A hollow leg on a rover holds a gearmotor and is open toward the hull. This cover closes it, and also hides two screw heads on the box next to it. Datum: the leg's open face, on the rover's mid-length at axle height; x toward the leg, y up, z outward, away from the hull.

- Leg outline: from (81, 72) and (81, 0), tangent to a round of radius 28.35 about (127, 0).
- M3 threads in the leg at (141.5, 18.5), (92.7, 56.7), (112.5, -18.5) and (88.9, 0).
- A tongue stands 0.8 mm out of the open face round the leg's end: 1.2 mm wide, mean radius 26.15, over 120° centred on the leg's slope.
- The gearmotor ends 1 mm inside the open face. A nylon cable tie round its motor ends only 0.05 mm inside, near (88, 25).
- The box's face is at x = 81. Its screw heads, 5.5 mm across, lie sunk in it at z = -8, y = 16 and 56. Its position scatters by a few tenths.
- Mud, sticks and pellets; 200 a year.

It is a flat lid with one upturned edge, so it prints in PETG on the face that meets the leg, flange upward and without support.

The lid follows the leg's outline and is 2.5 mm thick. Four M3 screws hold it. Round the leg's end, where there are only two of them, a groove 1.6 mm wide and 1 mm deep drops over the tongue and locates the lid. The cable tie has less room than prints scatter, so it may touch the lid. That does no harm: pushed off the leg by 0.2 mm between the two screws beside the flange, 57 mm apart, the lid bends together with the flange. The flange's edge lies some 10 mm from the neutral line and sees 12 x 2000 x 10 x 0.2 / 57² = about 15 MPa, a third of what PETG bears.

The flange reaches 12 mm beyond the lid, to z = -14.5, and so covers the screw heads at z = -8. It is 2.6 mm thick. Because the box's position scatters, the flange stands 0.4 mm off its face, and the last 2 mm open by another 1 mm as a lead-in. A 2.5 mm radius joins flange and lid. At the top, where the sloping outline would run out to a feather edge, I cut the last millimetre off square.

CAD program (build123d, mm):

```python
"""Mirrored leg cover. Closes the front right and the rear left leg."""

import math
from build123d import *

WHEELBASE = 254
HULL_L = 138
HULL_H = 72
WALL, THIN_WALL = 3, 2.5
PLAY = 0.2  # a side, between printed pieces
CAP_T = 12
DECK_L = HULL_L + 2 * CAP_T
LEG_ANGLE = math.degrees(math.atan2(HULL_H, WHEELBASE - DECK_L))
LEG_R = HULL_H / 2 * math.cos(math.radians(LEG_ANGLE))
LEGS = [Location((WHEELBASE / 2, 0, 0), 180 - LEG_ANGLE), Location((-WHEELBASE / 2, 0, 0), LEG_ANGLE)]
COVER_SCREWS = [(0, 23.5), (62, 23.5), (0, -23.5), (30, -23.5)]  # up the leg and across it
FLANGE_W, TIP_CUT = 12, 1
FORK_PLAY, FORK_LEAD_IN = 0.4, 1  # of each cover's flange on its end box, for the scatter of six prints
TONGUE_W, TONGUE_H, TONGUE_ARC = 1.2, 0.8, 120  # locates a cover on the leg's round end
M3_CLEAR = 3.4


def cover_points(end):
    """The cover screws of the leg at that end of a side housing."""
    return [(-end * p.X, p.Y) for p in ((LEGS[1] * Location(s)).position for s in COVER_SCREWS)]


def leg_outline(end):
    """A leg runs from the full height of the hull's end down to a round about the axle."""
    top, bottom = ((LEGS[1] * Location((0, t))).position for t in (LEG_R, -LEG_R))
    with BuildSketch() as outline:
        with BuildLine():
            Polyline((-end * top.X, top.Y), (end * DECK_L / 2, HULL_H), (end * DECK_L / 2, 0), (-end * bottom.X, bottom.Y))
            ThreePointArc((-end * bottom.X, bottom.Y), (end * (WHEELBASE / 2 + LEG_R), 0), (-end * top.X, top.Y))
        make_face()
    return outline.sketch


def tongue_outline(play=0):
    """An arc along the inner edge of the wall round a leg's end."""
    with BuildSketch() as outline:
        with BuildLine():
            arc = CenterArc((0, 0), LEG_R - WALL + TONGUE_W / 2 + PLAY, 180 - TONGUE_ARC / 2, TONGUE_ARC)
        SlotArc(arc, TONGUE_W + 2 * play)
    return outline.sketch


def make_leg_cover():
    """Closes the rear right and the front left leg; its flange hides the end box's screws."""
    with BuildPart() as cover:
        extrude(leg_outline(-1), THIN_WALL + FLANGE_W, dir=(0, 0, -1))
        with BuildSketch(Plane.XZ) as room:
            with Locations((-DECK_L / 2 - WALL, -THIN_WALL)):
                Rectangle(DECK_L, 2 * FLANGE_W, align=(Align.MAX, Align.MAX))
            fillet(room.vertices(), THIN_WALL)
            # play and a lead-in on the flange, which slides over the end box
            edge, tip = -DECK_L / 2 - FORK_PLAY, -THIN_WALL - FLANGE_W
            Polygon((edge, 0), (edge, tip + 2 * FORK_LEAD_IN), (edge - FORK_LEAD_IN, tip), (0, tip), (0, 0), align=None)
        extrude(amount=HULL_H, both=True, mode=Mode.SUBTRACT)
        with BuildSketch(LEGS[1]):
            add(tongue_outline(PLAY))
        extrude(amount=-TONGUE_H - PLAY, mode=Mode.SUBTRACT)
        with Locations((-DECK_L / 2, HULL_H)):  # no feather edge at the top
            Box(FLANGE_W, 2 * TIP_CUT, HULL_H, mode=Mode.SUBTRACT)
        with Locations(*cover_points(-1)):
            Hole(M3_CLEAR / 2)
    return cover.part


blank = make_leg_cover()
with BuildPart() as cover:
    mirror(blank, Plane.YZ)

result = cover.part
```
